- Carries an upright air cylinder that lifts and lowers a glue head in front of a carriage plate.
- Datum: the plate's front face, on the cylinder's centre line, level with the cylinder's lower face.
- The cylinder is 40 mm square, with its axis 22 mm ahead of the plate. It has M5 threads in its lower face, at ±13 mm both ways from its axis; its 10 mm rod points down.
- The plate has two M4 threads, at ±27 mm across, 6 mm below the datum.
- Under the cylinder, the moving head's bar and locknut come up to 23 mm below the datum. The rod is screwed into the bar, which two M4 screws hold to the head from above.
- In front, the head's heated glue barrel moves up and down too. Its axis is 78 mm ahead of the plate and 18 mm to the left, and its cap is 62 mm across. Cap and cartridge come out upward; with the head down, the rest of the barrel ends 17 mm below the datum.
- Force: 25 mm bore at 0.6 MPa, so 295 N when it pushes down.
- The cylinder must come off without dismantling the carriage.
- Room air, some lint; 240 a year.

A plain block does this, milled from 6061-T6 plate: 66 wide, 42 deep and 12 mm thick, anodised. It lies under the cylinder and leaves 11 mm to the locknut at the top of the stroke.

Two M4 screws run through its full depth from the front into the plate, at mid-thickness. The push of 295 N acts 22 mm out and tries to tip the block about its edge, 6 mm from the screws: 295 × 22/6 = 1080 N, or 540 N a screw. An M4's preload of about 4 kN covers that.

The cylinder is held from below by four M5 screws. Their heads sink 6 mm into the block, so none stands toward the moving bar, and 6 mm of metal stays under each.

The rod passes a 14 mm hole with 2 mm all round, since the cylinder guides it and the block must not. The left front screw lies behind the glue barrel, whose cap passes the screw's head with 1.5 mm to spare. So before the cylinder comes off, the head is run down, and the air shut off and vented. Cap and cartridge then come out hot, in heat-proof gloves, since cold glue would hold the cartridge's thread fast; the screw's head now clears the barrel's rim by 7.5 mm. The heat is switched off, the barrel left to cool, and the head propped from below, since it hangs on this cylinder. Undoing the two front screws and the bar's two frees block, cylinder and bar together, and the carriage stays whole.

CAD program (build123d, mm):

```python
"""Cylinder bracket. The origin is the block's centre, 21 in front of the brief's datum and 6 below it; z is up and -y is the front."""

from functools import cache
from build123d import *

DOWN = (0, 0, -1)
RIGHT = (1, 0, 0)
FRONT = (0, -1, 0)
SIDES = (-1, 1)
CUT = Mode.SUBTRACT
BELOW = (Align.CENTER, Align.CENTER, Align.MAX)


def facing(way, points):
    """Seats of screws or fittings, with their heads toward way."""
    return [Plane(origin=p, x_dir=(0, way[0], 0) if way[0] else RIGHT, z_dir=way).location for p in points]


def on(places, seats):
    """The same seats at each of several places."""
    return [place * seat for place in places for seat in seats]


def local(place, seats):
    """Seats as the piece that stands at place sees them."""
    return [place.inverse() * seat for seat in seats]


def sunk(seats, depth):
    return [seat * Pos(0, 0, -depth) for seat in seats]


def corners(a, b):
    return [(i * a, j * b) for i in SIDES for j in SIDES]


CLEARANCE = {3: 3.4, 4: 4.5, 5: 5.5, 6: 6.6}  # ISO 273
COUNTERBORE = {3: 6.5, 4: 8, 5: 10, 6: 11}
BEAM_Y = -90
EAR_OUT = 4
SADDLE = (136, 10, 104)
BACK_PLATE = (136, 10, 212)
FACE_Y = BEAM_Y - EAR_OUT - SADDLE[1]  # the back of the carriage plate; PLATE_Y is its front
PLATE_Y = FACE_Y - BACK_PLATE[1]
ROD_D = 10
CYLINDER_HOLES = 13
AT_CYLINDER = Pos(0, PLATE_Y - 22, 1120)
BRACKET = (66, 42, 12)
AT_BRACKET = Pos(0, PLATE_Y - BRACKET[1] / 2, AT_CYLINDER.position.Z - BRACKET[2] / 2)
BRACKET_SCREWS = on([AT_BRACKET], facing(FRONT, [(s * 27, -BRACKET[1] / 2, 0) for s in SIDES]))
CYLINDER_SCREWS = on([AT_CYLINDER], facing(DOWN, [(x, y, -6) for x, y in corners(CYLINDER_HOLES, CYLINDER_HOLES)]))


def bore(seats, d, deep, start=0):
    with Locations(*sunk(seats, start)):
        Cylinder(d / 2, deep, align=BELOW, mode=CUT)


def clear(seats, m, deep, start=0):
    bore(seats, CLEARANCE[m], deep, start)


def counterbore(seats, m, deep, above):
    clear(seats, m, deep)
    bore(seats, COUNTERBORE[m], above, -above)


@cache
def make_cylinder_bracket():
    with BuildPart() as p:
        Box(*BRACKET)
        bore(local(AT_BRACKET, [AT_CYLINDER]), ROD_D + 4, BRACKET[2])
        counterbore(local(AT_BRACKET, CYLINDER_SCREWS), 5, BRACKET[2], BRACKET[2])
        clear(local(AT_BRACKET, BRACKET_SCREWS), 4, BRACKET[1])
    return p.part


result = make_cylinder_bracket()
```
